Under the hot plate of a tube mixer, a film heater has to be kept pressed against the metal. Datum: centre of the hot plate's underside, mm.
- The heater, 80×88, lies in a channel that runs from y −45 to 45. Its exposed face is 2.2 above the underside. It heats two zones, 80×25, centred at y ±31.5.
- A sponge pad, 80×25×3, covers each zone and must be squeezed by a quarter or so.
- M3 threads in the underside at (±21,±49).
- Keep clear of the heater's lead block, 6×10 at (38.5,8), which reaches 1 below the underside; a cut-out, 16 across with a flange 31×7, at (0,53); a sensor, 7 across, at (−9,−52); four posts, 8 across, at (±32,±50); three nuts, 8 across, at (±18,58.3) and (0,−58.3); an earth screw, 8 across its washer, at (24,−59.5).
- Free height below the underside: 12.
- Up to 105 °C, circling at 1,800 rpm, so light.
- 1,500 a year.

A flat plate is enough, because the channel's depth does the measuring. Screwed against the underside, it leaves 2.2 mm for pads of 3 mm and squeezes them by 27%.

I cut it by laser from 3 mm 5052 aluminium. It stands the heat and weighs under 60 g, which matters on a part that circles.

The outline follows the neighbours. Each end is 80 × 25 mm, to back its pad fully. Between them the plate narrows to 70 mm and passes the heater's lead block with 0.5 mm. Four tabs, 10 mm wide, reach past the channel to the screws at y ±49 and rest on the solid land there. Tabs and ends pass the posts with 2 mm. The tabs' round ends pass the nuts with 0.8 mm and the earth screw with 1.9 mm. The space between the tabs is left open, on one side for the cut-out and on the other for the sensor.

The screw holes are 3.4 mm.

The model, in build123d:

```python
"""Pressure plate. z = 0 is its lower face, 3 mm below the hot plate's underside; x and y are the brief's."""

from functools import cache
from build123d import *

def corners(a, b, x=0, y=0):
    return [(x + i * a, y + j * b) for i in (-1, 1) for j in (-1, 1)]


HEATER = (80, 88)
ZONE = (HEATER[0], 25)  # the foil heats a zone at each end, where the hot plate loses most
ZONES = [(0, s * (HEATER[1] - ZONE[1]) / 2) for s in (-1, 1)]
PAD_R = 2
PRESS_T = 3
PRESS_WAIST = 70
PRESS_SCREWS = corners(21, 49)


@cache
def make_pressure_plate():
    with BuildPart() as plate:
        with BuildSketch():
            Rectangle(PRESS_WAIST, HEATER[1])
            with Locations(ZONES):
                RectangleRounded(*ZONE, PAD_R)
            with Locations([(x, 0) for x, y in PRESS_SCREWS if y > 0]):
                SlotCenterToCenter(2 * PRESS_SCREWS[-1][1], 10, rotation=90)
        extrude(amount=PRESS_T)
        with Locations(PRESS_SCREWS):
            Hole(1.7)
    return plate.part


result = make_pressure_plate()
```
